Two of these parts, 94 mm apart, form the sides of the elbow bracket on a balanced lifting arm. Take the upper pivot as the datum. Two parallel bars end between them in bosses 80 mm across, at the datum and 130 mm below it. Each pivot pin ends in a round seat of 35.98 mm, and a 60 mm cover over it has two M5 screws 46 mm apart, one above the other. Further out, a steel bearing block 94 mm wide fills the gap from 75 to 210 mm and from 80 mm below the datum to 30 mm above. A 10 mm brake hose has to cross both sides between bosses and block. A load swung out sideways puts up to 8 kN on one pivot hole. Indoors; 240 a year.

Flat plate does all of this, so the cheek is laser-cut from 12 mm S235, and its pivot holes are reamed to 36 mm after welding, when the bracket has stopped moving. At 8 kN the pressure in a hole is 8,000 / (36 x 12) = 19 MPa.

The back edge is a lobe that keeps 40 mm round both pivots. In front, the plate stops 8 mm short of the block's end and 14 mm below its top. Those ledges take fillet welds. The lower edge slopes: it lies 8 mm above the block's underside at the front corner, level with it 155 mm out, and 25 mm below it at the block's back. That leaves no ledge for a bead, so the third weld runs down the block's back, between the cheeks. Large radii join lobe and front, with no sharp inner corner.

M5 threads for the covers are in every cheek, although only one side carries covers, so one piece serves both sides. The hose passes a 16 mm hole at 58 mm out and 84 mm down, clear of bosses and block. It is chamfered on both faces so that no edge cuts the hose.

The part in OpenSCAD (millimetres):

```openscad
// Elbow cheek.

$fn = 96;
eps = 0.01;

BAR_PITCH = 130;
CORNER_R = 6;  // the two front corners
LEAD = 1;  // lead-in chamfers
CHEEK_T = 12;
PIN_HEAD = 36;
PIN_LEAD = 0.5;
COVER_HOLES = 46;
LOBE_R = 40;
SIDE_TOP = 16;
SIDE_BOTTOM = -72;
SIDE_FRONT = 202;
SIDE_HEEL = 32;
SIDE_WAIST = [84, -92];
SIDE_NECK = 44;
SIDE_BROW = 26;
HEEL_R = 28;
WAIST_R = 40;
NECK_R = 20;
BROW_R = 20;
LINE_HOLE = 16;
LINE_AT = [58, -84];

function cover_screws(pivots) =
    [for (p = pivots, s = [-1, 1]) p + [0, s * COVER_HOLES / 2]];

ELBOW_PIVOTS = [[0, 0], [0, -BAR_PITCH]];

// Plain holes, right through the cheek.
module holes(points, d) {
    for (p = points)
        translate([p[0], p[1], -eps])
            cylinder(h = CHEEK_T + 2 * eps, d = d);
}

// A chamfer that widens upwards to the face at z = 0.
module lead_in(d, size = LEAD) {
    translate([0, 0, -size - eps])
        cylinder(h = size + 2 * eps, r1 = d / 2 - eps, r2 = d / 2 + size + eps);
}

function xy(p) = [p[0], p[1]];
function unit(v) = v / norm(v);

// The arc that rounds corner p, on the way from a to b.
function corner(a, p, b, r) =
    let (
        u = unit(p - a),
        v = unit(b - p),
        turn = atan2(cross(u, v), u * v),
        side = sign(turn),
        centre = p - u * r * tan(abs(turn) / 2) + side * r * [-u[1], u[0]],
        start = atan2(u[1], u[0]) - side * 90,
        steps = ceil(abs(turn) / 360 * $fn)
    )
    [for (i = [0 : steps])
        let (angle = start + turn * i / steps)
        centre + r * [cos(angle), sin(angle)]];

// A polygon; the third number rounds that corner.
module outline(points) {
    n = len(points);
    polygon([
        for (i = [0 : n - 1])
            each corner(xy(points[(i + n - 1) % n]), xy(points[i]),
                        xy(points[(i + 1) % n]), points[i][2])
    ]);
}

module pivot_holes(pivots, t = CHEEK_T) {
    holes(pivots, PIN_HEAD);
    for (p = pivots)
        translate([p[0], p[1], t])
            lead_in(PIN_HEAD, PIN_LEAD);
    holes(cover_screws(pivots), 5);
}

low = -BAR_PITCH - LOBE_R;
r = LOBE_R - 4;

module cheek() {
    difference() {
        linear_extrude(height = CHEEK_T)
            outline([
                [-LOBE_R, LOBE_R, r],
                [-LOBE_R, low, r],
                [SIDE_HEEL, low, HEEL_R],
                [SIDE_WAIST[0], SIDE_WAIST[1], WAIST_R],
                [SIDE_FRONT, SIDE_BOTTOM, CORNER_R],
                [SIDE_FRONT, SIDE_TOP, CORNER_R],
                [SIDE_NECK, SIDE_TOP, NECK_R],
                [SIDE_BROW, LOBE_R, BROW_R]
            ]);

        pivot_holes(ELBOW_PIVOTS);
        holes([LINE_AT], LINE_HOLE);

        // no edge cuts the brake's hose
        translate([LINE_AT[0], LINE_AT[1], CHEEK_T])
            lead_in(LINE_HOLE);
        translate([LINE_AT[0], LINE_AT[1], 0])
            mirror([0, 0, 1])
                lead_in(LINE_HOLE);
    }
}

cheek();
```
